- Takes the drive from a robot's centre gear to one of two cranks. The crank must turn twice for each turn of the centre gear.
- Centre gear: 48 teeth, module 1, 20 degrees, thinned 0.04 mm, with its axis 36 mm away. It is slid into mesh along the axis after assembly.
- Crank: a ten-tooth spline, module 1, 25 degrees, 11.9 mm across and 9.7 mm at the root, its teeth 2.1 mm thick on the pitch circle. One gap is milled 2 mm wide and marks the crank's timing.
- Both cranks must be timed alike, whichever way up a gear is fitted.
- Room along the axis: 4.2 mm, from the spacer below to the circlip above.
- Peak torque 4.5 N m; 780 r/min, both directions, in grease.
- Play in the mesh reaches the robot's arm divided by 52; it may cost 0.35 arcmin.
- 10,000 a year.

Half of 48 gives 24 teeth, 26 mm across. The peak load is 4.5 / 0.012 = 375 N on a tooth 4 mm wide, or about 280 MPa at its root. Case-hardened 16MnCr5 takes that and resists wear. The teeth are hobbed, and ground after hardening: that moves them by 0.01 mm or more, and the play allowed has only 0.003 mm to spare. The grinding must err toward thicker teeth.

They are thinned by 0.02 mm. With the centre gear's 0.04 mm, play at the arm is 0.06 / 12 / 52 rad, or 0.33 arcmin.

The bore is broached to fit the spline's flanks without play, with 0.15 mm of room at tips and roots. One of its teeth is 1.8 mm wide and enters only the crank's 2 mm gap. That tooth is in line with a gear tooth, so the part is the same either way up and can't be fitted out of time.

Hardening moves the bore too. Play of 0.01 mm on the spline's flanks, 5 mm from the axis, is 0.024 mm in the mesh, and would bring the play at the arm to 0.084 / 12 / 52 rad, or 0.46 arcmin: too much. So each gear is tried after hardening and paired with a crank whose spline it pushes onto without play.

The ends of the gear teeth are bevelled on both faces, 0.5 mm deep at the tip, so that the centre gear slides in.

The model, in FreeCAD:

```python
"""Spur gear."""

import math
import FreeCAD as App
import Part
from FreeCAD import Vector

MODULE, PRESSURE_ANGLE = 1, 20
GEAR_TEETH = 24
GEAR_BACKLASH = 0.02  # with a centre gear thinned 0.04, 0.33 arcmin at the output
GEAR_D, GEAR_ROOT = MODULE * (GEAR_TEETH + 2), MODULE * (GEAR_TEETH - 2.5)
SPLINE_TEETH, SPLINE_D, SPLINE_ROOT, SPLINE_ANGLE, SPLINE_TOOTH = 10, 11.9, 9.7, 25, 2.1  # the crank's spline; the last is its tooth's thickness on the pitch circle
SPLINE_ROOM = 0.3  # at tips and roots; the flanks are a push fit without play
MASTER_TOOTH = 1.8
GEAR_W = 4
GEAR_TIP_RELIEF = (2, 0.5)


def polar(radius, angle):
    return Vector(radius * math.cos(math.radians(angle)), radius * math.sin(math.radians(angle)), 0)


def half_section(*corners):
    """A section to revolve, through (r, z) corners."""
    points = [Vector(r, 0, z) for r, z in corners]
    return Part.Face(Part.makePolygon(points + points[:1]))


def involute_outline(teeth, root_d, tip_d, thickness, pressure_angle, phase=0.0):
    """Involute teeth, so thick on the pitch circle; phase 0 puts a tooth on +X, 0.5 a gap."""
    pitch_r = MODULE * teeth / 2
    base_r = pitch_r * math.cos(math.radians(pressure_angle))
    root_r, tip_r = root_d / 2, tip_d / 2
    foot_r = max(base_r, root_r)

    def involute(r):
        pressure = math.acos(min(base_r / r, 1))
        return math.tan(pressure) - pressure

    def flank(r, tooth, side):
        half = thickness / (2 * pitch_r) + involute(pitch_r) - involute(r)
        return polar(r, 360 * (tooth + phase) / teeth + side * math.degrees(half))

    def spline(points):
        curve = Part.BSplineCurve()
        curve.interpolate(points)
        return curve.toShape()

    radii = [foot_r + (tip_r - foot_r) * step / 4 for step in range(5)]
    edges = []
    for k in range(teeth):
        # Up one flank, over the tip, down the other flank and along the root
        if foot_r > root_r:
            edges.append(Part.LineSegment(flank(root_r, k, -1), flank(foot_r, k, -1)).toShape())
        edges.append(spline([flank(r, k, -1) for r in radii]))
        edges.append(Part.Arc(flank(tip_r, k, -1), flank(tip_r, k, 0), flank(tip_r, k, 1)).toShape())
        edges.append(spline([flank(r, k, 1) for r in reversed(radii)]))
        if foot_r > root_r:
            edges.append(Part.LineSegment(flank(foot_r, k, 1), flank(root_r, k, 1)).toShape())
        edges.append(Part.Arc(flank(root_r, k, 1), flank(root_r, k + 0.5, 0), flank(root_r, k + 1, -1)).toShape())
    return Part.Face(Part.Wire(edges))


def spline_bore():
    """The master tooth lies on +X, in line with a tooth of the gear: either way up, the gear goes on only in time."""
    bore = SPLINE_ROOT + SPLINE_ROOM
    spline = involute_outline(SPLINE_TEETH, bore, SPLINE_D + SPLINE_ROOM, SPLINE_TOOTH, SPLINE_ANGLE, 0.5)
    # The master tooth ends on the bore's circle
    y = MASTER_TOOTH / 2
    x = math.sqrt((bore / 2) ** 2 - y ** 2)
    low, high = Vector(x, -y, 0), Vector(x, y, 0)
    outer_low, outer_high = Vector(SPLINE_D, -y, 0), Vector(SPLINE_D, y, 0)
    master = Part.Face(Part.Wire([
        Part.LineSegment(low, outer_low).toShape(),
        Part.LineSegment(outer_low, outer_high).toShape(),
        Part.LineSegment(outer_high, high).toShape(),
        Part.Arc(high, Vector(bore / 2, 0, 0), low).toShape(),
    ]))
    height = Vector(0, 0, GEAR_W)
    return spline.extrude(height).cut(master.extrude(height)).removeSplitter()


tip_r = GEAR_D / 2
across, down = GEAR_TIP_RELIEF
outline = involute_outline(GEAR_TEETH, GEAR_ROOT, GEAR_D, math.pi * MODULE / 2 - GEAR_BACKLASH, PRESSURE_ANGLE)
gear = outline.extrude(Vector(0, 0, GEAR_W))
gear = gear.cut(spline_bore())
# The teeth's ends are bevelled, so that the centre gear slides into mesh
for z, way in ((0, 1), (GEAR_W, -1)):
    section = half_section((tip_r - across, z), (tip_r + across, z + way * 2 * down), (tip_r + across, z))
    # Turned half a tooth, so that the seam falls in a gap
    section.rotate(Vector(0, 0, 0), Vector(0, 0, 1), 180 / GEAR_TEETH)
    gear = gear.cut(section.revolve(Vector(0, 0, 0), Vector(0, 0, 1), 360))

result = gear.removeSplitter()
Part.show(result)
```
